- A finger presses this part to stop a rotary tool's spindle while the chuck is tightened with 0.5 N m. A spring lifts it again.
- Heights are from the spindle's axis; it moves radially.
- Spindle: 5.8 mm across, with a 2.6 mm cross hole countersunk to 3.3 mm. At least 0.5 mm clearance at rest.
- Guide sleeve: 2.7 mm bore, from 6.1 to 9.4 mm; its top is the inward stop. The bore's top edge has a 0.2 mm chamfer at 45 degrees.
- Round the sleeve, a 6.2 mm well opens at 11.2 mm and guides the pressed end.
- Spring: 5.6 mm outside, standing on the well's floor at 7 mm; 5 mm long at rest, 2.4 mm pressed.
- Outward stop: a bought DIN 6799 clip, size 1.9, 0.5 mm thick, against the sleeve's lower face at 6.1 mm.
- Sweat and dust reach it. 200,000 a year.

Pressed into the cross hole, the pin is wedged like a tommy bar. Sleeve and well hold it about 9 mm from the axis, so they take 500 / 9 = 56 N. The clip groove, 1.9 mm across, then lies 3 mm from the axis and sees (500 - 56 x 3) / 0.67 = 496 MPa. That calls for hardened steel: 23MnB4, with nickel plating against sweat.

Head and shank are one piece, cold headed from wire, so a drop cannot part them. Only the groove is turned.

The shank is 2.5 mm, free in both the sleeve and the cross hole. The tip rests at 3.45 mm, 0.55 mm clear of the spindle. The head's underside is at 12 mm, which gives 2.6 mm of travel to the sleeve's top and 2.05 mm of entry into the spindle. A 6 mm head covers the spring and runs in the well. Its domed top stands 2.1 mm out of the well at rest. A 0.2 mm broken edge at the tip helps it find the hole.

The part in FreeCAD (millimetres):

```python
"""Lock pin. Z0 is its tip, which rests 3.45 mm from the spindle's axis; Z points to the head."""

import math

import FreeCAD as App
import Part
from FreeCAD import Vector

HEAD_D = 6
HEAD_TOP = 13.3
PIN_D, PIN_TIP, LOCK_STROKE, HEAD_RIM, PIN_EDGE = 2.5, 3.45, 2.6, 0.7, 0.2
GUIDE_Z = 6.1
GUIDE_TOP = 9.4
HEAD_Z = GUIDE_TOP + LOCK_STROKE
CLIP_GROOVE_D = 1.9
CLIP_GROOVE_W = 0.55
CLIP_T = 0.5


def lock_pin_outline():
    """(radius, height) from the tip to the rim of the dome."""
    r, head_r, under = PIN_D / 2, HEAD_D / 2, HEAD_Z - PIN_TIP
    return [(0, 0), (r - PIN_EDGE, 0), (r, PIN_EDGE), (r, under - PIN_EDGE), (r + PIN_EDGE, under),
            (head_r - PIN_EDGE, under), (head_r, under + PIN_EDGE), (head_r, under + HEAD_RIM)]


outline, top = lock_pin_outline(), (0, HEAD_TOP - PIN_TIP)
rim_r, rim_z = outline[-1]
dome_h = top[1] - rim_z
dome_r = (rim_r**2 + dome_h**2) / (2 * dome_h)
half_angle = math.asin(rim_r / dome_r) / 2
dome_mid = (dome_r * math.sin(half_angle), top[1] - dome_r * (1 - math.cos(half_angle)))

points = [Vector(r, 0, z) for r, z in outline]
top_point = Vector(top[0], 0, top[1])
dome = Part.Arc(points[-1], Vector(dome_mid[0], 0, dome_mid[1]), top_point).toShape()
axis = Part.LineSegment(top_point, points[0]).toShape()
profile = Part.Wire(Part.makePolygon(points).Edges + [dome, axis])
pin = Part.Face(profile).revolve(Vector(0, 0, 0), Vector(0, 0, 1), 360)

groove_base = Vector(0, 0, GUIDE_Z - CLIP_T - PIN_TIP)
clip_groove = Part.makeCylinder(PIN_D, CLIP_GROOVE_W, groove_base).cut(
    Part.makeCylinder(CLIP_GROOVE_D / 2, CLIP_GROOVE_W, groove_base)
)

result = pin.cut(clip_groove)
Part.show(result)
```
